- Two bonded leaf springs of a prosthetic foot end in a common tip. This part keeps the tip from cutting the soft foot cover and helps to keep the bond from peeling open.
- The tip is a half circle of 28 mm radius, centred 140 mm ahead of the leg's axis. Behind the centre the leaves run on almost parallel.
- The stack is 10 mm high, from 5.5 to 15.5 mm above the floor: 4 mm of glass laminate, 2 of rubber, 4 of laminate.
- A knitted sock and a close foot cover are pulled over it, toe first.
- The leaves flex at every step, about once a second.
- Need: 300 a year.

I make it a cap of natural rubber, pressed over a core with the shape of the tips and glued on. Rubber follows the leaves as they flex, and it is soft against the cover.

The wall is 1 mm all round, so the cap adds little bulk under a close cover. It covers the top, the bottom and the rounded front, and so closes the edge of the bond where a peel would begin. It adds little hold there: round the front its wall is 76 mm long and 1 mm thick, which is 76 mm² of rubber across the joint, against over 800 mm² between the leaves under the cap. That is less than a tenth more, so the bond between the leaves must be strong enough to carry the peel without the cap. Its outer rims are rounded at 1 mm so that sock and cover slide over them.

The cap starts 6 mm ahead of the half circle's centre and is 22 mm deep inside. From there forward the tip only narrows. The cap therefore has no undercut: the core pulls straight out of it, and it pushes straight on from the front.

The part in FreeCAD (millimetres):

```python
"""Toe wrap."""

import FreeCAD as App
import Part
from FreeCAD import Vector

BLADE_TIP_T = 4
TOE_X = 140
TOE_R = 28
SOLE_Z = 5.5
SOLE_T = 4
PAD_T = 2
WRAP_X, WRAP_T = 146, 1
PAD_Z = SOLE_Z + SOLE_T
BLADE_Z = PAD_Z + PAD_T
KEEL_TOP = BLADE_Z + BLADE_TIP_T


def wrap_body(wall):
    """The springs' tips, grown by wall."""
    tips = Part.makeCylinder(
        TOE_R + wall, KEEL_TOP - SOLE_Z + 2 * wall, Vector(TOE_X, 0, SOLE_Z - wall)
    )
    # Turn the seam to the side that is cut away
    tips.rotate(Vector(TOE_X, 0, 0), Vector(0, 0, 1), 180)
    if wall:
        tips = tips.makeFillet(wall, [e for e in tips.Edges if isinstance(e.Curve, Part.Circle)])
    front = Part.makeBox(
        2 * TOE_R, 4 * TOE_R, 4 * TOE_R, Vector(WRAP_X, -2 * TOE_R, -2 * TOE_R)
    )
    return tips.common(front)


wrap = wrap_body(WRAP_T).cut(wrap_body(0))

result = wrap.removeSplitter()
Part.show(result)
```
